At the shoulder of a robot, the upper arm's hub has a round recess, 191 mm across and 18 mm deep, that gives access to its main bolts, grease plugs and wiring. It has to be shut against coolant splash, yet open easily for greasing, and the cover should stay below the recess's rim. With angles taken from the arm's centre line, a cable channel 28 mm wide leaves along 0°, and a clip in it stands 1 mm above the recess's floor at 67 mm radius. For 50° either side of 0° the recess's rim is only 13 mm high. From 86 mm out along 0° the arm's hollow cuts away the floor, 61 mm wide at the recess's wall, and the lowest 6 mm of that wall. An earth screw stands 7 mm above the floor at 62 mm radius and −28°. Six bolt heads lie flush in the floor at 64 mm radius, in pairs 21° either side of 49°, 169° and 289°; the floor between them can be tapped. Nothing loads the cover but a knock. Yearly need: 400.

The earth screw rules out a flat plate, since it stands 7 mm above the floor. I cast a shallow dish in A356, 190 mm across and 12 mm high, with a 5 mm rim and a 4 mm top. That leaves 8 mm of room inside, which clears the earth screw by 1 mm, and keeps the top 6 mm below the hub's edge. Toward the arm, where the edge is only 13 mm high, the top still lies 1 mm below it; a dish 14 mm high would stand 1 mm above. The rim's inner face widens by 1° toward the joint face to leave the mould.

Screws through a hollow dish would bend its top. Three pockets therefore sink the top until 4 mm of metal rests on the hub's floor, and an M4 countersunk screw clamps each one there. The screws are 120° apart at 60 mm radius, which puts each midway between two bolt heads, and the room between the pockets falls over the clip and the earth screw.

A round notch, 24 mm across and 6 mm deep, opens the rim over the cable channel. The joint face is milled and bedded in liquid sealant, so the part needs no gasket groove. Over the arm's hollow the rim has no floor to seal on, so for 25° either side of 0° the sealant must also fill the gap of about 0.8 mm between the cap's edge and the recess's wall.

Sunk in the recess, a plain cap would offer nothing to lift it by once the sealant has set. An M5 thread therefore goes through the floor of each pocket, at 45 mm radius in line with the screw. An M5 x 10 grub screw, set in sealant with its lower end flush with the joint face, shuts each thread and ends 2 mm below the cap's top. With the M4 screws out, the three are turned in against the hub's floor and jack the cap up by 6 mm, which brings its top 5 mm above the low edge toward the arm.

CAD program (CadQuery, mm):

```python
"""Shoulder cap. z = 0 is the joint face, on the recess's floor, and z points out of the hub; x runs through a screw, at 49 degrees from the arm's centre line, so the cable channel lies at -49 degrees here."""

import math
import cadquery as cq

STOCK = 2.5  # machining allowance on castings
CLEAR = {3: 3.4, 4: 4.5, 5: 5.5, 6: 6.6, 8: 9, 10: 11, 12: 13.5, 14: 15.5, 16: 18}


def polar(r, angle):
    return r * math.cos(math.radians(angle)), r * math.sin(math.radians(angle))


def mirrored(half):
    """A whole outline from its upper half."""
    return [*half, *[(p[0], -p[1], *p[2:]) for p in half[::-1] if p[1]]]


TURN = 49
CAP_R = 95
CAP_T, CAP_H, CAP_SCREW_R, CAP_JACK_R = 4, 12, 60, 45  # the height keeps the top under the recess's low edge, 13 mm high
CAP_RECESS = [(35, 14, 6), (69, 45, 6), (86, 0, 75)]


def outline(points, z):
    """A closed wire through the points at height z; the third number rounds that corner."""
    sketch = cq.Workplane("XY", origin=(0, 0, z))
    for i, (x, y, r) in enumerate(points):
        corner = cq.Vector(x, y)
        a = (cq.Vector(*points[i - 1][:2]) - corner).normalized()
        b = (cq.Vector(*points[(i + 1) % len(points)][:2]) - corner).normalized()
        half = a.getAngle(b) / 2
        start = corner + a * (r / math.tan(half))
        middle = corner + (a + b).normalized() * (r / math.sin(half) - r)
        end = corner + b * (r / math.tan(half))
        sketch = sketch.lineTo(start.x, start.y) if i else sketch.moveTo(start.x, start.y)
        sketch = sketch.threePointArc((middle.x, middle.y), (end.x, end.y))
    return sketch.close().val()


def recess(grow, z0, z1):
    sections = []
    for z, k in ((z0, grow - 1.5), (z1, grow + 1.5)):
        points = [(60 + (x - 60) * (1 + k / 26), y * (1 + k / 36), c + k) for x, y, c in CAP_RECESS]
        sections.append(outline(mirrored(points), z))
    return cq.Workplane(obj=cq.Solid.makeLoft(sections))


def turned(profile):
    """A profile of (radius, z) revolved about z."""
    return cq.Workplane("XZ").polyline(profile).close().revolve(360, (0, 0), (0, 1))


skin = turned([(0, -STOCK), (CAP_R, -STOCK), (CAP_R - 0.4, CAP_H), (0, CAP_H)]).edges(">Z").fillet(1.5)
room = turned([(0, -STOCK), (CAP_R - 5, -STOCK), (CAP_R - 5.2, CAP_H - CAP_T), (0, CAP_H - CAP_T)])  # drafted by 1 degree

dent, bump = recess(0, CAP_T, CAP_H + 1), recess(4, -STOCK - 1, CAP_H)
for angle in (0, 120, 240):
    skin = skin.cut(dent.rotate((0, 0, 0), (0, 0, 1), angle))
    room = room.cut(bump.rotate((0, 0, 0), (0, 0, 1), angle))

blank = skin.cut(room)

joint_face = cq.Workplane("XY").rect(194, 194).extrude(-STOCK - 1)
cable_notch = cq.Workplane("XY").pushPoints([polar(CAP_R - 1, -TURN)]).circle(12).extrude(6)
screw_holes = (
    cq.Workplane("XY", origin=(0, 0, CAP_T))
    .polarArray(CAP_SCREW_R, 0, 360, 3)
)
jacking_threads = (
    cq.Workplane("XY")
    .polarArray(CAP_JACK_R, 0, 360, 3)
    .circle(5 / 2)
    .extrude(CAP_T)
)  # their grub screws lift the cap off its sealant

result = (
    blank.cut(joint_face)
    .cut(cable_notch)
    .cut(jacking_threads)
    .copyWorkplane(screw_holes)
    .polarArray(CAP_SCREW_R, 0, 360, 3)
    .cskHole(CLEAR[4], 9.2, 90)
)
```
